A plate squares the ream on our palletizer and later pushes it along the table. This arm carries the plate from above.

The arm hangs under a 75 mm square tube, the bridge. Datum is the bridge's outer end; outward is positive. The bridge runs back to -298, but a motor passes below it, so the arm must stay outside -205. Two 40 mm square hangers for the plate meet the arm's underside at -70 and 408. A cap closes its outer end at 989, and 4 kg of sensor housings stand on the last half metre.

In a jam, the drive pushes the plate sideways with 2.7 kN, at up to 500 mm out and 320 mm below the arm's centre. The bridge, hangers and cap join the arm permanently; the sensor housings are screwed to the cap. Twenty a year.

The jam load bends the arm sideways and twists it at once, which calls for a closed section. I take square tube in S235, 75 x 75 x 4, the bridge's own width, so their sides line up for welding.

Bending at the bridge's end is 2,700 x 500 = 1.35 x 10⁶ N mm. On a section modulus of about 24,000 mm³ that is 56 MPa. The twist, 2,700 x 320 N mm, adds 864,000 / (2 x 71² x 4) = 21 MPa in shear. Both are far below what S235 yields at, so the tube springs back after a jam. While the jam lasts, the tube bends 2,700 x 500³ / (3 x 210,000 x 900,000) = 0.6 mm at the plate's outer end. It twists 864,000 x 500 / (80,000 x 4 x 71³) = 0.0038 rad, which moves the plate's lower edge 1.2 mm. Both go with the load, so the tube brings the plate back square.

The tube is sawn to 1,184 mm. It starts at -195, clear of the motor, so 195 mm of it lies under the bridge for the weld, and it ends at 989.

Two 22 mm holes are drilled through one side wall, 20 and 42 mm from the outer end.

The model, in build123d:

```python
"""Gauge arm.

The solid's origin is at the tube's mid-length, 397 mm outward of the bridge's outer end, on its underside.
x runs outward, z up, and -y is the plate's side. REACH_X counts from a zero 50 mm inside the bridge's outer end.
"""

from functools import cache
from build123d import *

RIGHT = (1, 0, 0)
FAR = (0, 1, 0)
UP = (0, 0, 1)
STANDING = (Align.CENTER, Align.CENTER, Align.MIN)
CUT = Mode.SUBTRACT
TUBE = 75
TUBE_WALL = 4
REACH_X = (-145, 1039)
REACH_HOLES = ((20, 50), (42, 34))


def facing(at, way, across=None):
    """A place whose z looks along way."""
    return Plane(at, x_dir=across or (FAR if way[0] else RIGHT), z_dir=way).location


def wide(span):
    return span[1] - span[0]


def row(way, points):
    return [facing(p, way) for p in points]


def drilled(d, depth, way, points):
    """Holes that start at the points and run along way."""
    with Locations(*row(way, points)):
        Cylinder(d / 2, depth, align=STANDING, mode=CUT)


def tube(size, wall, way, corner=None):
    """A hollow section along way, lying on z = 0, with the corners of EN 10219 unless given."""
    corner = corner or 2 * wall
    w, h, length = {RIGHT: (size[1], size[2], size[0]), FAR: (size[0], size[2], size[1]), UP: size}[way]
    with BuildSketch(facing(Vector(0, 0, size[2] / 2) - Vector(way) * (length / 2), way)) as section:
        RectangleRounded(w, h, corner)
        RectangleRounded(w - 2 * wall, h - 2 * wall, corner - wall, mode=CUT)
    extrude(section.sketch, length, dir=way)


@cache
def make_gauge_arm():
    with BuildPart() as part:
        tube((wide(REACH_X), TUBE, TUBE), TUBE_WALL, RIGHT)
        drilled(22, TUBE_WALL, FAR, [(wide(REACH_X) / 2 - x, -TUBE / 2, z) for x, z in REACH_HOLES])
    return part.part


result = make_gauge_arm()
```
